A gear case at a robot's wrist is open on one side and needs a lid that keeps grease in and water out, to IP67. Seen from the rear gear's axis, the case's flat rim is an oval round two centres, at 0 and 80 mm toward the tool, and runs from 61.5 to 73 mm from the line between them, where a 1 mm chamfer leads out to the case's flank at 74 mm; fourteen M5 threads, 11 mm deep, lie at 67 mm from that line, in 36° steps round each half-circle and one midway along each straight side. The heads of the gears' end screws stop 2 mm behind the rim's plane, nothing limits the outside, the only loads are knocks and slight grease pressure, and 400 lids are wanted each year. The lid's outer face is to have two M6 threads for clamps, 63 mm toward the tool from the rear gear's axis and 43 mm to either side.

With gear screws 2 mm behind the rim, the inner face has to be plain and flat, and a flat lid is best milled from plate. At 400 a year a die for a cast one wouldn't pay. I take 6061-T6, 8 mm thick, in the outline of the case: 228 by 148 mm.

The joint is laid in liquid sealant over the 11.5 mm wide rim. That works only if the plate stays pressed down between screws. These are at most 42 mm apart, about five times the thickness.

Each screw has a 10 mm counterbore, 4 mm deep, which leaves 4 mm under the head. An M5 × 12 then has 8 mm in the case's thread. The outer edge has a 1 mm chamfer. Two M6 holes in the outer face, with 4 mm of thread, are blind, so they open no way for water. The sealing face and outline are cut first, then the lid is turned over for the holes, tumbled and painted. The sealing face is masked from the paint, since the sealant has to cure on bare metal.

The part in CadQuery (millimetres):

```python
"""Wrist cover. The origin is on the rear gear's axis, in the sealing face; the tool lies toward -x, and z points out of the case."""

import math
import cadquery as cq

CENTRE = (0, 0)
RUN_ON = 2
POINT = 140
PITCH = {3: 0.5, 4: 0.7, 5: 0.8, 6: 1, 8: 1.25, 10: 1.5, 12: 1.75, 16: 2, 20: 2.5, 24: 3}
CLEAR = {3: 3.4, 4: 4.5, 5: 5.5, 6: 6.6, 8: 9, 10: 11, 12: 13.5, 16: 17.5, 20: 22}


def ring(radius, angles, about=CENTRE):
    return [(about[0] + radius * math.cos(math.radians(a)), about[1] + radius * math.sin(math.radians(a))) for a in angles]


OVAL_R = 74
OVAL_LONG = 80
COVER_THICK = 8
OVAL_SCREWS = ring(67, (-90, -54, -18, 18, 54, 90)) + [(-OVAL_LONG / 2, 67), (-OVAL_LONG / 2, -67)] + ring(67, (90, 126, 162, 198, 234, 270), (-OVAL_LONG, 0))


def tapped(size, depth):
    """What the drill and the tap take away, about z from the hole's top."""
    r = size / 2
    core = r - PITCH[size] / 2
    deep = depth + RUN_ON * PITCH[size]
    tip = deep + core / math.tan(math.radians(POINT / 2))
    return (
        cq.Workplane("XZ")
        .polyline([(0, 0.5), (0, -tip), (core, -deep), (core, -depth), (r, -depth), (r, 0.5)])
        .close()
        .revolve(360, (0, 0, 0), (0, 1, 0))
    )


cover = (
    cq.Workplane("XY")
    .center(-OVAL_LONG / 2, 0)
    .slot2D(OVAL_LONG + 2 * OVAL_R, 2 * OVAL_R)
    .extrude(COVER_THICK)
    .faces(">Z")
    .edges()
    .chamfer(1)
)

# screws
cover = (
    cover.faces(">Z")
    .workplane(origin=(0, 0, COVER_THICK))
    .pushPoints(OVAL_SCREWS)
    .cboreHole(CLEAR[5], 10, 4)
)

# clamp holes
clamp_hole = tapped(6, 4)
for x, y in [(-63, -43), (-63, 43)]:
    cover = cover.cut(clamp_hole.translate((x, y, COVER_THICK)))

result = cover
```
